Nine thin wires, 0.8 each, drop from a cable cap through a cast boss into a motor's encoder room. They need protection from the raw casting.

Take the boss's top face as zero. The hole there is an oval, 10.2 x 8.2 with round ends, and it narrows by 1.5 degrees a side going down. It breaks into a round room, so its lower edge slopes: on the side nearest the shaft, where the wires bend away, that edge is about 10.5 down.

The cap's gasket lies on the same face and leaves only 0.38 bare round the hole at the closest point. The wires' plugs go through the bare hole first, and your part, already threaded on the wires, is slid home after them. Expect 100 °C and vibration. 30,000 a year.

The edge that would cut the wires is the lower one on the shaft's side, so the sleeve is 11.5 long and covers it by about 1 mm. A plain ring at the top would miss it.

The sleeve follows the hole's 1.5 degree taper and is 0.2 oversize all round, 10.6 x 8.6 at the top, so it wedges as it is pushed down. A lip 0.9 thick stops it at the face. The lip reaches 0.35 beyond the hole, but only on the middle 5 of each long side, where 0.8 is bare and 0.45 stays free. A lip all round would leave only 0.03 to the gasket at the closest point. Moulded rubber varies by more than that, so such a lip could get under the gasket and let water in. Everywhere else the rim ends at the hole's edge, 10.2 x 8.2, and the gap is at least 0.38.

The walls are about 1.1 thick. The opening is 8.4 x 6.4 at the top, far more than the nine wires need, so they can be combed through without force. Both ends are rounded to 0.35 where the wires bear. I mould it in NBR, which gives under vibration and stands 100 °C.

The model, in FreeCAD:

```python
"""Encoder grommet. Lines the cored hole for the encoder's wires; its lip lies on z = 0."""

import math
import FreeCAD as App
import Part
from FreeCAD import Vector

DRAFT = 1.5
WIRE_HOLE_W = 10.2
WIRE_HOLE_L = 8.2
GROMMET_WALL = 0.9
GROMMET_LIP = 0.35
GROMMET_LIP_L = 5  # on each long side; elsewhere the cap's gasket is too close
GROMMET_PRESS = 0.4
SLEEVE_L = 11.5


def tan(degrees):
    return math.tan(math.radians(degrees))


def oval(more, z):
    """The outline of the wire hole, at height z and grown by more."""
    r = WIRE_HOLE_L / 2 + more
    c = (WIRE_HOLE_W - WIRE_HOLE_L) / 2
    return Part.Wire([
        Part.LineSegment(Vector(-c, -r, z), Vector(c, -r, z)).toShape(),
        Part.Arc(Vector(c, -r, z), Vector(c + r, 0, z), Vector(c, r, z)).toShape(),
        Part.LineSegment(Vector(c, r, z), Vector(-c, r, z)).toShape(),
        Part.Arc(Vector(-c, r, z), Vector(-c - r, 0, z), Vector(-c, -r, z)).toShape(),
    ])


def drafted(more, z, depth, angle):
    """The oval at z, lowered by depth; its walls lean in."""
    return Part.makeLoft([oval(more, z), oval(more - depth * tan(angle), z - depth)], True, True)


# the rim: the hole's outline, with the lip on the middle of its long sides
up = Vector(0, 0, GROMMET_WALL)
lip = Part.Face(oval(GROMMET_LIP, 0)).extrude(up)
lip = lip.common(Part.makeBox(GROMMET_LIP_L, WIRE_HOLE_W, GROMMET_WALL,
                              Vector(-GROMMET_LIP_L / 2, -WIRE_HOLE_W / 2, 0)))
rim = Part.Face(oval(0, 0)).extrude(up).fuse(lip).removeSplitter()

grommet = rim.fuse(drafted(GROMMET_PRESS / 2, 0, SLEEVE_L, DRAFT))
grommet = grommet.cut(drafted(-GROMMET_WALL, GROMMET_WALL, GROMMET_WALL + SLEEVE_L, DRAFT)).removeSplitter()

top = max(grommet.Faces, key=lambda f: f.CenterOfMass.z)
bottom = min(grommet.Faces, key=lambda f: f.CenterOfMass.z)
mouth = [w for w in top.Wires if not w.isSame(top.OuterWire)][0]
grommet = grommet.makeFillet(0.35, mouth.Edges + bottom.Edges)

result = grommet
Part.show(result)
```
